In a robot's shoulder a 20 mm bundle of cables passes through a hollow aluminium journal and is twisted and rubbed there as the arm swings through 250°, so both edges of the hole need covering. The hole is 100 mm in diameter and 44.5 mm long, measured from a flat seat at its outer end, where a recess 112 mm across is free. Motor plugs turn inside the inner end, out to 41 mm from the axis, and the cables need what room is left round them. The piece goes in from the outer end, must not turn loose or fall out, and should come out again for repair; a linty hall, no water, 2,000 a year.

The cables slide here for years, so the liner is acetal, which is slippery and hard-wearing, and greased at assembly. It is a thin sleeve with a 1.8 mm wall, leaving a bore of at least 95 mm. The plugs sweep 82 mm, so more than 6 mm stays free all round.

At the outer end a 110 mm flange, 2.4 mm thick, lies on the seat, and its inner edge is rounded by 3 mm. At the other end the sleeve runs 3.8 mm past the metal, so the cables never meet the journal's edge.

Two barbs, each 30 mm wide and 0.7 mm proud of the hole, snap behind the journal with 0.3 mm of play. Being only two, they let the thin sleeve flex oval on its way in, and it can be squeezed to come out. The outside tapers by 1 in 100 for the mould, and a slide forms each barb.

The model, in CadQuery:

```python
"""Cable liner. Snaps into the shoulder's journal by two barbs, and covers both its edges; the harness slides on it, greased.

z runs outward along the shoulder's axis from the robot's middle plane: the flat seat is at z = 135.5, the journal's inner end at z = 91.
"""

import cadquery as cq

MOULD_DRAFT = 0.01
BEARING_2 = (120, 150, 16)
SEAL_W = {BEARING_2: 12}  # DIN 3760
SWING_LEFT = (128, 163)
HUB_LEFT = 119


def turned(profile):
    return cq.Workplane("XZ").polyline(profile).close().revolve(360, (0, 0), (0, 1))


SWING_FLOOR = SWING_LEFT[0] + 9
BEARING_2_Y = HUB_LEFT - SEAL_W[BEARING_2] - BEARING_2[2]
LINER_D, LINER_FLANGE, LINER_Y = 100, 110, SWING_FLOOR - 1.5
LINER_END, LINER_NOSE, LINER_WALL, LINER_BARB, BARB_W = BEARING_2_Y - 0.3, 3.5, 1.8, 0.7, 30

root, tip, barb, top = LINER_D / 2 - 0.05, LINER_END - LINER_NOSE, LINER_D / 2 + LINER_BARB, LINER_Y + 2.4
r = root - MOULD_DRAFT * (LINER_Y - tip)

barbs = turned(
    [(r - 0.3, tip), (r - 0.1, tip), (barb, LINER_END - 0.5), (barb, LINER_END), (r - 0.3, LINER_END)]
).intersect(
    cq.Workplane("XY", origin=(0, 0, tip)).box(2 * LINER_D, BARB_W, LINER_NOSE, centered=(True, True, False))
)

liner = (
    turned(
        [
            (r - LINER_WALL, tip),
            (r, tip),
            (root, LINER_Y),
            (LINER_FLANGE / 2, LINER_Y),
            (LINER_FLANGE / 2, top),
            (root - LINER_WALL + 0.1, top),
        ]
    )
    .faces("<Z").edges(cq.selectors.RadiusNthSelector(0)).fillet(1.2)
    .faces(">Z").edges(cq.selectors.RadiusNthSelector(1)).fillet(1.2)
    .faces(">Z").edges(cq.selectors.RadiusNthSelector(0)).fillet(3)
    .union(barbs)
)

result = liner
```
